- It holds a short gear shaft in a robot's wrist. There are two such shafts; at the upper one the sleeve is also the pivot for a swinging cheek.
- Datum: the housing face that it is bolted to; outward is positive.
- Housing: a 40 mm bore, 12 mm deep, and four M4 threads on a 49 mm circle. At the lower shaft the face is the floor of a well 59 mm wide and 28 mm deep.
- Gear shaft: 16 mm thick, in two bearings of 12 × 28 × 8 mm, from −11 to −3 and from 20 to 28 mm. A gear turns just beyond each.
- Cheek: a bearing 40 × 52 × 7 mm from 21 to 28 mm, and a lip seal for a 40 mm shaft from 12 to 19 mm.
- The cheek's inner face sweeps past at 11 mm.
- Worst cross load at the cheek's bearing: 3.5 kN.
- Grease inside, abrasive dust outside.
- 800 a year, two in each arm.

Two inner bearings, an outer bearing and a seal must share one axis, which calls for a turned piece. C45 gives the lip seal a surface that can be hardened and ground, and resists the dust better than aluminium. Soft, at about 200 HB, it would still be scored under the lip, so the journal must be induction-hardened to 55 HRC where the seal runs, and then ground.

The outside is 40 mm at both ends: a pilot 11 mm long in the housing, and a journal out to 28 mm for seal and cheek. The bore is 28 mm at each end, and the 25 mm between gives both bearings a shoulder and clears the shaft.

The flange is 58 mm across and 6 thick. With 4 mm screw heads on it, that leaves 1 mm to the sweeping cheek.

The 3.5 kN acts 18.5 mm beyond the flange and bends the sleeve with 65 N m, which is only 12 MPa in a 40 by 25 mm section. One pattern serves both shafts, though the lower one doesn't use the journal.

The model, in FreeCAD:

```python
"""Bearing sleeve. z runs outward from the wrist's middle plane, so the housing face, the brief's datum, lies at z = 40."""

import math
import FreeCAD as App
import Part
from FreeCAD import Vector

SLIP = 0.04  # comes off a spigot
CLEARANCE = {3: 3.4, 4: 4.5, 5: 5.5, 6: 6.6, 8: 9, 10: 11, 12: 13.5}
MID_FRONT = 29
HEAD_NEAR = -40
TRAIN_FLOOR = -68
SLEEVE_D, SLEEVE_FLANGE_D, SLEEVE_FLANGE_T = 40, 58, 6


def polar(r, angle):
    return r * math.cos(math.radians(angle)), r * math.sin(math.radians(angle))


def circle_of(d, count, start=0, span=360):
    return [polar(d / 2, start + span * k / count) for k in range(count)]


def stepped(z0, outside, inside, chamfer=0.5):
    """A turned section from z0 up. Each step is (diameter, z where it ends); outer corners get a chamfer."""
    def run(steps):
        starts = [z0, *(z for _, z in steps[:-1])]
        return [Vector(d / 2, 0, end) for (d, z), start in zip(steps, starts) for end in (start, z)]

    points = run(outside) + run(inside)[::-1]
    section = []
    for a, b, c in zip(points[-1:] + points, points, points[1:] + points[:1]):
        if (b - a).cross(c - b).y < 0:
            section += [b + (a - b).normalize() * chamfer, b + (c - b).normalize() * chamfer]
        else:
            section.append(b)
    return section


SLEEVE_BOLTS = circle_of(49, 4, 45)

MITRE_BACK = MID_FRONT  # the sleeve's inner end, 11 mm inside the housing face
BEARING_SLEEVE = stepped(
    MITRE_BACK,
    [(SLEEVE_D - SLIP, -HEAD_NEAR), (SLEEVE_FLANGE_D, SLEEVE_FLANGE_T - HEAD_NEAR), (SLEEVE_D, -TRAIN_FLOOR)],
    [(28, MITRE_BACK + 8), (25, -TRAIN_FLOOR - 8), (28, -TRAIN_FLOOR)],
)
SLEEVE_HOLES = [
    Part.makeCylinder(CLEARANCE[4] / 2, SLEEVE_FLANGE_T, Vector(x, y, -HEAD_NEAR))
    for x, y in SLEEVE_BOLTS
]

profile = Part.Face(Part.makePolygon(BEARING_SLEEVE + BEARING_SLEEVE[:1]))
sleeve = profile.revolve(Vector(0, 0, 0), Vector(0, 0, 1), 360)

result = sleeve.cut(SLEEVE_HOLES)
Part.show(result)
```
